This is the load hook of a 3000 kg workshop hoist; with 10 % overload it carries 32.4 kN, and it must turn under load and take sling rings of 25 mm stock. Heights count from the axis of the crosshead from which it hangs: the crosshead reaches from -20 to 16 mm and has a 30.3 mm bore up to 8 mm, a thrust bearing of 30 mm bore stands there in a wider pocket and ends at 19 mm, and above it sits an M30 x 2 nut up to 52 mm, with a 6 mm cross pin at 45 mm. A sprung safety latch, 17 mm wide inside, pivots on a 5 mm pin 60 mm below the axis and 28.5 mm toward the open side, and must close against the inside of the point. We need 2000 a year, for indoor use with rough handling.

A hook must bend before it breaks, so I drop-forge it from 42CrMo4, with the grain following the bow, and quench and temper it. The shank is 30 mm thick and ground where the bearing sits. Its weakest place is the thread relief, 27.2 mm across: 32.4 kN over 581 mm² is 56 MPa. The bow is thickest beside the saddle, about 55 x 45 mm, and egg-shaped, with more metal at the inner edge, where the tension is highest. As a straight beam it sees some 157 MPa there; the curvature adds to that, and the tempered steel leaves room for it. The saddle is about 65 mm wide. A 37 mm collar ends 1 mm below the crosshead, so only the bearing carries. Where the shank meets this collar, and at both ends of the thread relief's floor, the corner has a 1 mm radius; with repeated lifting a crack could start in a sharp one and drop the load. At the collar the radius just fits in the gap under the crosshead. When the block is set down on the hook, the edge of the crosshead's bore would land on this radius, so I ask the crosshead's designer for a 1.5 mm chamfer at the lower end of the bore. The latch's lug is forged on, 8 mm thick, which leaves room for the spring beside it.

CAD program (CadQuery, mm):

```python
"""Hook."""

from math import acos, atan2, cos, degrees, hypot, radians, sin
import cadquery as cq

RUN_OUT = {0.8: (1.3, 0.6), 1.5: (2, 1.1), 2: (3, 1.4), 3: (4, 2)}  # width and depth of the relief of a thread, by its pitch
FORGE_DRAFT = 7
RIB_FILLET = 2
SHANK_FILLET = 1  # in the inner corners of the shank, where a crack could start
CROSSHEAD_SPAN = (-20, 16)
HOOK_SHANK_D = 30
HOOK_NUT = (19, 52)
HOOK_PIN_AT = 45
HOOK_PITCH, HOOK_COLLAR_D, HOOK_SHOULDER, HOOK_END = 2, 37, CROSSHEAD_SPAN[0] - 1, HOOK_NUT[1] + 1
HOOK_ROWS = [((-18, -36), (18, -36), 36), ((-17, -50), (19, -47), 36), ((-11, -71), (26, -61), 36),
             ((1, -96), (43, -78), 38), ((17, -116), (66, -96), 41), ((29, -137), (83, -125), 44),
             ((31, -156), (85, -166), 45), ((23, -171), (65, -206), 43), ((6, -180), (24, -230), 40),
             ((-13, -179), (-22, -225), 37), ((-27, -167), (-50, -193), 32), ((-35, -145), (-59, -154), 26),
             ((-40, -124), (-63, -124), 20), ((-45, -118.5), (-61.5, -116), 12), ((-51, -115.5), (-57, -114), 4)]
LATCH_PIVOT = (-28.5, -60)
LATCH_EAR_R = 11
LATCH_PIN_D = 5
LUG_T = 8


def polar(r, angle):
    return r * cos(radians(angle)), r * sin(radians(angle))


def ring_of(r, angles):
    return [polar(r, angle) for angle in angles]


def turned(*corners):
    """A piece that is round about y, from its radii and stations."""
    return cq.Workplane("XY").polyline(corners).close().revolve(360, (0, 0, 0), (0, 1, 0))


def band_round(*circles):
    """The outline of a band drawn tight round circles (x, y, radius), listed anticlockwise."""
    pairs = list(zip(circles, circles[1:] + circles[:1]))
    normals = [degrees(atan2(b[1] - a[1], b[0] - a[0]) - acos((a[2] - b[2]) / hypot(b[0] - a[0], b[1] - a[1]))) for a, b in pairs]

    def on(circle, angle):
        x, y = polar(circle[2], angle)
        return circle[0] + x, circle[1] + y

    band = cq.Workplane("XY").moveTo(*on(circles[0], normals[-1]))
    for k, (a, b) in enumerate(pairs):
        before, after = normals[k - 1], normals[k]
        band = band.threePointArc(on(a, before + (after - before) % 360 / 2), on(a, after)).lineTo(*on(b, after))
    return band.close()


def hook_section(inner, outer, thickness):
    """The outline of the bow between a point of its inner and one of its outer edge."""
    inner, outer = cq.Vector(*inner), cq.Vector(*outer)
    across = outer - inner
    length = across.Length
    egg = 1 - thickness / length  # fuller at the inner edge, where the stress is highest
    section = cq.Workplane(cq.Plane(inner + across * 0.5, across, across.cross(cq.Vector(0, 0, 1))))
    for side, start in ((1, 0), (-1, 180)):
        section = section.spline(
            [(x * length / 2, y * (1 - egg * x) * thickness / 2) for x, y in ring_of(1, range(start, start + 181, 30))],
            tangents=[(-0.1 * side, side), (-0.1 * side, -side)], scale=False)
    return section.wire().val()


def hook_body():
    """All that stays as forged: the bow, the collar and the lug of the latch."""
    bow = cq.Workplane(obj=cq.Solid.makeLoft([hook_section(*row) for row in HOOK_ROWS]))
    root, r = HOOK_ROWS[0][0][1], HOOK_COLLAR_D / 2
    collar = turned((0, root - 5), (r - 3, root - 5), (r, root - 2), (r, HOOK_SHOULDER), (0, HOOK_SHOULDER))
    lug = (
        band_round((*LATCH_PIVOT, LATCH_EAR_R - 3), (0, LATCH_PIVOT[1] + 2, 12))
        .extrude(LUG_T / 2, taper=FORGE_DRAFT)
        .faces(">Z").edges().fillet(1.5)
    )
    # one half, up from the parting plane, with the root of the lug filleted
    upper = cq.Workplane("XY").box(400, 600, 100, centered=(True, True, False))
    half = (
        bow.union(collar)
        .intersect(upper)
        .union(lug)
        .edges(cq.selectors.BoxSelector((-18, -71, 0.1), (-9, -47, LUG_T / 2 + 0.5)))
        .fillet(RIB_FILLET)
    )
    return half.mirror("XY", union=True)


def hook_shank():
    """The seat of the thrust bearing, a relief, and the thread."""
    r, (width, depth), at = HOOK_SHANK_D / 2, RUN_OUT[HOOK_PITCH], HOOK_NUT[0]
    shank = turned((0, HOOK_SHOULDER), (r, HOOK_SHOULDER), (r, at), (r - depth, at + depth), (r - depth, at + depth + width), (r, at + 2 * depth + width),
                   (r, HOOK_END - 1.5), (r - 1.5, HOOK_END), (0, HOOK_END))
    # the two circles that end the floor of the relief, found by their centres
    floor_ends = cq.selectors.BoxSelector((-1, at + depth / 2, -1), (1, at + 1.5 * depth + width, 1))
    return shank.edges(floor_ends).fillet(SHANK_FILLET)


latch_bore = cq.Workplane("XY").moveTo(*LATCH_PIVOT).circle(LATCH_PIN_D / 2).extrude(LUG_T, both=True)
pin_bore = cq.Workplane("XY").moveTo(0, HOOK_PIN_AT).circle(6 / 2).extrude(20, both=True)

# the circle in which the shank meets the collar; the collar's own rim lies outside this box
reach = HOOK_SHANK_D / 2 + SHANK_FILLET
collar_corner = cq.selectors.BoxSelector((-reach, HOOK_SHOULDER - 1, -reach), (reach, HOOK_SHOULDER + 1, reach), boundingbox=True)

result = hook_body().union(hook_shank()).edges(collar_corner).fillet(SHANK_FILLET).cut(latch_bore).cut(pin_bore)
```
